One end of a glued wooden drum box carries the socket for an amplifier cable, and 400 are needed a year for use in heated rooms. With the middle of the inner face as datum, x outward and z up, the wall is 280 mm wide and runs from z = -52.5 to 52.5 mm between bottom and top, whose upright corners have an 8 mm radius; each side wall brings three tails at z = -35, 0 and 35, 10 mm long, 16 mm wide at the root and 18.8 mm at the tip, with rounded backs that reach 11.9 mm in from the side. The jack, at y = -72 and z = 0, has a 12 mm barrel, a 24 mm washer inside and a 15 mm one outside, and clamps up to 30 mm of wall; 3 mm screws from below enter 18 mm deep at x = 9.5, y = ±60.

Thickness follows from the corner. The sockets go 10 mm deep and the rounding takes another 8 mm, so 19 mm of maple keeps them 1 mm apart. It leaves a 9 mm lap, thinning to 1 mm at the rounded corner, that hides the joint from the end, and it is well within the jack's clamping range.

A 19 mm, 8° dovetail bit cuts each socket in from the side. The socket is 19 mm wide at its bottom against the tail's 18.8 mm, which leaves room for a thin glue line, and the bit's round end suits the tail's rounded back.

The jack's bore is 12.3 mm, so the barrel passes freely and the 15 mm outer washer still bears on wood all round. Two 2.1 mm pilots, 20 mm deep, take the bottom screws. The router does the outline and sockets; the holes are drilled.

The part in CadQuery (millimetres):

```python
"""Jack wall."""

import cadquery as cq

WIDTH = 280
CORNER_R = 8
WALL_H = 105
SIDE_T, END_T = 12, 19  # thickness of a side wall and of this end wall
BIT_D, BIT_ANGLE = 19, 8
TAILS, TAIL_PITCH, TAIL_L = 3, 35, 10
TAIL_AXIS = SIDE_T - BIT_D / 2  # from the side wall's outer face to the centre of a tail's round back
TAIL_Z = [(i - (TAILS - 1) / 2) * TAIL_PITCH for i in range(TAILS)]
PILOT_D, PILOT_DEPTH = 2.1, 20
END_SCREW_Y = (-60, 60)
JACK_Y = 72
JACK_BORE = 12.3


def make_end_wall():
    """The origin is the middle of the inner face."""
    wall = (
        cq.Workplane("XY")
        .box(END_T, WIDTH, WALL_H, centered=(False, True, True))
        .edges("|Z and >X")
        .fillet(CORNER_R)
    )
    tails = (
        cq.Workplane(cq.Plane((TAIL_L, 0, 0), (0, -1, 0), (-1, 0, 0)))
        .pushPoints([(side * WIDTH / 2, z) for side in (-1, 1) for z in TAIL_Z])
        .slot2D(2 * TAIL_AXIS + BIT_D, BIT_D)
        .extrude(TAIL_L, taper=BIT_ANGLE)
    )
    pilots = (
        cq.Workplane("XY", origin=(0, 0, -WALL_H / 2))
        .pushPoints([(END_T / 2, y) for y in END_SCREW_Y])
        .circle(PILOT_D / 2)
        .extrude(PILOT_DEPTH)
    )
    return wall.cut(tails).cut(pilots)


jack_hole = cq.Workplane("YZ").center(-JACK_Y, 0).circle(JACK_BORE / 2).extrude(END_T)

result = make_end_wall().cut(jack_hole)
```
